The magnetic gasket of a freezer door has to come off for cleaning or replacement. Its root is a soft dart, which needs something to snap into along each upright side of the door. The door's inner skin is 1 mm vacuum-formed ABS and offers only a flat face.

- Dart: neck 3 mm wide and 1.1 mm long, barb 4.6 mm wide, 3.6 mm deep in all. The gasket's base above it is 18 mm wide.
- Position: the dart's middle runs 20 mm outside the chamber's side wall. The chamber is 610 x 1,473 mm. Matching pieces above and below meet this one at the corners, without a gap.
- Room: the skin is flat from the chamber wall's line to 40 mm outside it. Skin and cabinet are 16 mm apart with the door shut, and the gasket takes 11 mm of that.
- Pull: the magnets tug at an estimated 20 N per metre at each opening.
- Cold on one side, room air on the other; detergent and 70% ethanol.
- 6,000 a year.

A vacuum-formed skin can't well have an undercut groove, as it would lock on its tool. The groove therefore comes as a separate channel, bonded to the flat skin.

Its section is the same all along, and 6,000 pieces of 1.53 m make 9 km a year, so I have it extruded in rigid PVC. Walls, floor and lips are all 1.1 mm thick, so that the profile cools evenly.

The channel is 5 mm high, which is what gasket and gap leave. Its mouth is 3.4 mm wide: the neck has 0.2 mm of play on each side, and the barb catches 0.6 mm under each lip. The cavity is 2.8 mm deep and clears the dart's tip by 0.3 mm.

At 18 mm it is as wide as the gasket's base, which so rests on it fully. The bond sees only 20 / (1,000 x 18) = 0.001 MPa from the magnets.

The ends are sawn at 45 degrees, 1,531 mm apart on the outer edge and 1,495 mm on the inner, to close the corners. How it stands up to ethanol is to be tested.

CAD program (OpenSCAD, mm):

```openscad
// Side retainer.

$fn = 96;

IN_H = 1473;
SEAL = 20;

eps = 1;

function about_seal(half) = concat(
    [for (p = half) [SEAL + p[0], p[1]]],
    [for (i = [len(half) - 1 : -1 : 0]) [SEAL - half[i][0], half[i][1]]]
);

RETAINER = about_seal([[9, -16], [9, -11], [1.7, -11], [1.7, -12.1], [7.9, -12.1], [7.9, -14.9]]);

// One side of a frame round the door opening.
module mitred(length, outline) {
    reach = max([for (p = outline) p[0]]) + eps;
    depth = max([for (p = outline) abs(p[1])]) + eps;

    intersection() {
        linear_extrude(height = 2 * length, center = true)
            polygon(outline);

        // 45 degree mitres, longer away from the opening
        rotate([90, 0, 0])
            linear_extrude(height = 2 * depth, center = true)
                polygon([
                    [0, -length / 2],
                    [reach, -length / 2 - reach],
                    [reach, length / 2 + reach],
                    [0, length / 2]
                ]);
    }
}

mitred(IN_H, RETAINER);
```
